- Function: pulls a bushing and an insulating plug together on a cable lug, at 35 kV and 600 A. The lug carries the current; this piece clamps.
- Both neighbours have 5/8-11 UNC internal threads, 25 mm deep or more, starting at their clamping faces.
- The lug between them is 12.7 mm thick with an 18 mm hole. It should be centred on the threads. Both metal faces must close on the lug before anything else stops them.
- Tightened to 81 N m at the plug: up to 29 kN of pull, with about 40 N m reaching this piece as twist. Stress at most 0.6 of yield.
- At least 16 mm of full thread engaged at each end.
- The clamped metal is aluminium and runs from -40 C to well above 65 C.
- It is screwed in by hand through the plug's socket. 30,000 a year.

Aluminium keeps pace with the clamped metal as it warms. The narrowest section, 12.9 mm across in the thread reliefs, decides the alloy: 29 kN over 130 mm² is 223 MPa, and 40 N m adds 95 MPa of shear, together 277 MPa. 6061-T6 would be at yield. 7075-T6, at about 500 MPa, is at 0.55.

The middle is a collar 17.8 mm across, the largest that passes the 18 mm hole freely, so it centres the lug. It is 12 mm long against the lug's 12.7 mm and tapers toward both threads, so the faces reach the lug first.

Each thread ends in a relief 3.5 mm long and 1.5 mm deep, with 1 mm corner radii. The tool runs out there, and no part-cut turn can jam in a neighbour.

At 57 mm long, with 1.5 mm points, each end engages 17.5 mm of full thread. Both ends are turned from a bar slug, threaded 0.08 mm under size and then tinned.

CAD program (OpenSCAD, mm):

```openscad
// Stud. Both ends 5/8-11 UNC; the collar centres the spade and tapers toward both threads.

$fn = 96;

THREAD_D = 15.875;
LUG_HOLE = 18;
STUD_L = 57;
STUD_COLLAR_L = 12;
STUD_LAND_L = 7.5;
STUD_POINT = 1.5;
STUD_COLLAR_D = LUG_HOLE - 0.2;  // as large as passes through the spade
// each thread ends in a relief, so that bushing and plug run free until they clamp the spade
RELIEF_L = 3.5;
RELIEF_DEPTH = 1.5;
RELIEF_R = 1;
THREAD_FROM = STUD_COLLAR_L / 2 + RELIEF_L;

// The points of an arc about a centre, from one angle to another.
function arc(centre, radius, from, to) =
    [for (a = [from : 360 / $fn : to]) centre + radius * [cos(a), sin(a)]];

// The corners of one half, followed by their mirror images in x.
function both_ends(corners) = concat(
    corners,
    [for (i = [len(corners) - 1 : -1 : 0]) [-corners[i][0], corners[i][1]]]
);

// The corners [x, radius] of half the stud, from its collar to its end.
function stud_outline() =
    let (
        end = STUD_L / 2,
        crest = THREAD_D / 2,
        floor_r = crest - RELIEF_DEPTH,
        arc_r = floor_r + RELIEF_R,
        // the relief rises to the thread at 45 degrees
        relief = concat(
            arc([STUD_COLLAR_L / 2 + RELIEF_R, arc_r], RELIEF_R, 180, 270),
            arc([THREAD_FROM - RELIEF_DEPTH - RELIEF_R * tan(22.5), arc_r], RELIEF_R, 270, 315),
            [[THREAD_FROM, crest]]
        )
    )
    concat(
        [[STUD_LAND_L / 2, STUD_COLLAR_D / 2], [STUD_COLLAR_L / 2, crest]],
        relief,
        [[end - STUD_POINT, crest], [end, crest - STUD_POINT]]
    );

module stud() {
    corners = both_ends(concat(stud_outline(), [[STUD_L / 2, 0]]));
    rotate([0, 90, 0])
        rotate_extrude()
            polygon([for (c = corners) [c[1], c[0]]]);
}

stud();
```
